- Carries a fingertip's push from the underside of a ceiling-hung drive up to a small switch on a circuit board.
- Heights in mm from the underside.
- Guide: a fixed plastic tube, bore 4.2 at its top end, height 23.4, widening to 4.6 at the underside, where a finger dish surrounds it. The part is dropped in from above and must not fall out below.
- Switch: stem 1.5 across, lower end at height 26.0, travel 0.2, force 1.6 N. Its body starts at 26.4.
- At rest the part must not load the switch, and its outer end must be flush with the underside.
- Room above the guide: 7 across.
- Visible, white, indoors; 100,000 a year.

This is a long, lightly loaded plunger in view, so white moulded ABS is enough. It is moulded lying down and parted through its axis, which avoids a deep, narrow cavity.

A 5.6 mm flange rests on the guide's top and keeps the plunger from dropping out. From there the 4 mm shank reaches down to height 0, flush with the underside. The upper tip ends at 25.7 mm, which leaves 0.3 mm before the switch stem. A full press is therefore 0.5 mm.

The shank has its full diameter only near its two ends and narrows to 2.8 mm between them. A slight bow from moulding then does not make it bind in the tube. At the guide's top it has 0.1 mm of play a side. The tip is 2 mm across, so it covers the 1.5 mm stem even when the plunger leans. A 0.3 mm chamfer softens the visible end.

The part in CadQuery (millimetres):

```python
"""Button."""

import cadquery as cq

CONTROL_Z = 27.6
GUIDE_TOP = 23.4
PLUNGER_D, PLUNGER_FLANGE_D, PLUNGER_FLANGE_T, PLUNGER_GAP = 4, 5.6, 1.2, 0.3
SWITCH_H = 1.6


def turned(*points):
    """Revolves a profile of (radius, z) points about z."""
    return cq.Workplane("XZ").polyline(points).close().revolve(360, (0, 0), (0, 1))


r, flange, top = PLUNGER_D / 2, GUIDE_TOP + PLUNGER_FLANGE_T, CONTROL_Z - SWITCH_H - PLUNGER_GAP
button = turned((0, 0), (r - 0.3, 0), (r, 0.3), (r, 3), (r - 0.6, 4), (r - 0.6, GUIDE_TOP - 5), (r, GUIDE_TOP - 4), (r, GUIDE_TOP),
                (PLUNGER_FLANGE_D / 2, GUIDE_TOP), (PLUNGER_FLANGE_D / 2, flange), (1.2, flange), (1, top), (0, top))

result = button
```
